- Carries the upright motor that turns a robot about its base, and closes the oil room below.
- Column: bore 236 H7, 25 mm deep; flat face 278 mm across; eight M8 threads on a 258 mm circle, in pairs 12° either side of the four main directions. The column holds an O-ring round the bore's mouth. The opening is this large so that the reducer's screws can be reached first.
- Motor: 192 mm square, 25 kg; pilot 180 mm, 3.5 mm high; four M12 screws on a 215 mm circle, at 45°.
- A gear hub of 50 mm turns through the middle at up to 3,400 rpm. Oil must stay in when the motor is lifted off.
- Oil is filled from above, beside the motor.
- Peak motor torque 68 N m; up to 55 °C.
- Quantity: 1,000 a year.

This is a round adapter with light loads, so it is turned from 6061-T6 and drilled in a jig. Both sides are turned: a 5 mm spigot for the column's bore below, and a 180 H7 recess, 6 mm deep, for the motor above.

The middle is bored to 72 H8 for a standard 50 × 72 × 8 shaft seal on the gear's hub. The seal stays here when the motor comes off, so the oil does too.

The flange is 274 mm across and 22 mm thick, or 27 mm over the spigot. The M12 threads are 19 mm deep, and their drill points stop about 2.6 mm above the oil room. A through thread would leak along the screw.

The M16 × 1.5 filler plug sits 110 mm from the centre, where its ring clears the motor's side by about 4 mm. A 10 mm way leads on to the oil.

The part in CadQuery (millimetres):

```python
"""Motor flange."""

import math
import cadquery as cq

LEAD_IN = 0.8
SLIP = 0.04
PITCH = {3: 0.5, 4: 0.7, 5: 0.8, 6: 1, 8: 1.25, 10: 1.5, 12: 1.75, 16: 2, 20: 2.5}
TAP_DRILL = {3: 2.5, 4: 3.3, 5: 4.2, 6: 5, 8: 6.8, 10: 8.5, 12: 10.2, 16: 14, 20: 17.5}
CLEAR = {3: 3.4, 4: 4.5, 5: 5.5, 6: 6.6, 8: 9, 10: 11, 12: 13.5, 16: 17.5, 20: 22}
OIL_THREAD = 16
OIL_PITCH = 1.5
OIL_WAY = 10
PILOT_DEPTH = 5
MAIN_MOTOR = {"pilot": 180, "circle": 215}
MOTOR_FLANGE_D = 274
MOTOR_FLANGE_T = 22
MOTOR_FLANGE_PILOT = 236


def polar(r, angle):
    return (r * math.cos(math.radians(angle)), r * math.sin(math.radians(angle)))


def circle(d, count, start=0):
    return [polar(d / 2, start + 360 * k / count) for k in range(count)]


def motor_holes(motor):
    return circle(motor["circle"], 4, 45)


OIL_PORT = (0, 110)
MOTOR_FLANGE_SCREWS = circle(258, 4, 12) + circle(258, 4, -12)


def turned(profile):
    """Revolves (radius, height) points about the Z axis."""
    return cq.Workplane("XZ").polyline(profile).close().revolve(360, (0, 0), (0, 1))


def tapped(d, drill, depth, pitch):
    """The room of a blind thread, with the drill's end under it."""
    end = depth + 2 * pitch
    return turned([
        (0, -end - drill / 2 * math.tan(math.radians(20))),
        (drill / 2, -end),
        (drill / 2, -depth),
        (d / 2, -depth),
        (d / 2, 0),
        (0, 0),
    ])


INPUT_SEAL = (72, 8)

# The turned contour, with its outer corners chamfered
pilot_r = (MOTOR_FLANGE_PILOT - SLIP) / 2
flange_r = MOTOR_FLANGE_D / 2
seal_r = INPUT_SEAL[0] / 2
motor_r = MAIN_MOTOR["pilot"] / 2
motor_seat = MOTOR_FLANGE_T - 6

flange = turned([
    (pilot_r - LEAD_IN, -PILOT_DEPTH),
    (pilot_r, -PILOT_DEPTH + LEAD_IN),
    (pilot_r, 0),
    (flange_r - LEAD_IN, 0),
    (flange_r, LEAD_IN),
    (flange_r, MOTOR_FLANGE_T - LEAD_IN),
    (flange_r - LEAD_IN, MOTOR_FLANGE_T),
    (motor_r + LEAD_IN, MOTOR_FLANGE_T),
    (motor_r, MOTOR_FLANGE_T - LEAD_IN),
    (motor_r, motor_seat),
    (seal_r + LEAD_IN, motor_seat),
    (seal_r, motor_seat - LEAD_IN),
    (seal_r, -PILOT_DEPTH + LEAD_IN),
    (seal_r + LEAD_IN, -PILOT_DEPTH),
])

# Screw holes and oil way
flange = (
    flange.copyWorkplane(cq.Workplane("XY", origin=(0, 0, MOTOR_FLANGE_T)))
    .pushPoints(MOTOR_FLANGE_SCREWS)
    .hole(CLEAR[8])
    .pushPoints([OIL_PORT])
    .hole(OIL_WAY)
)

# Motor screws: blind, as the oil room lies under them
motor_screw = tapped(12, TAP_DRILL[12], 19, PITCH[12])
for x, y in motor_holes(MAIN_MOTOR):
    flange = flange.cut(motor_screw.translate((x, y, MOTOR_FLANGE_T)))

# The oil plug's thread; a smaller way leads on
oil_plug = tapped(OIL_THREAD, OIL_THREAD - OIL_PITCH, 14, OIL_PITCH)
flange = flange.cut(oil_plug.translate((*OIL_PORT, MOTOR_FLANGE_T)))

result = flange
```
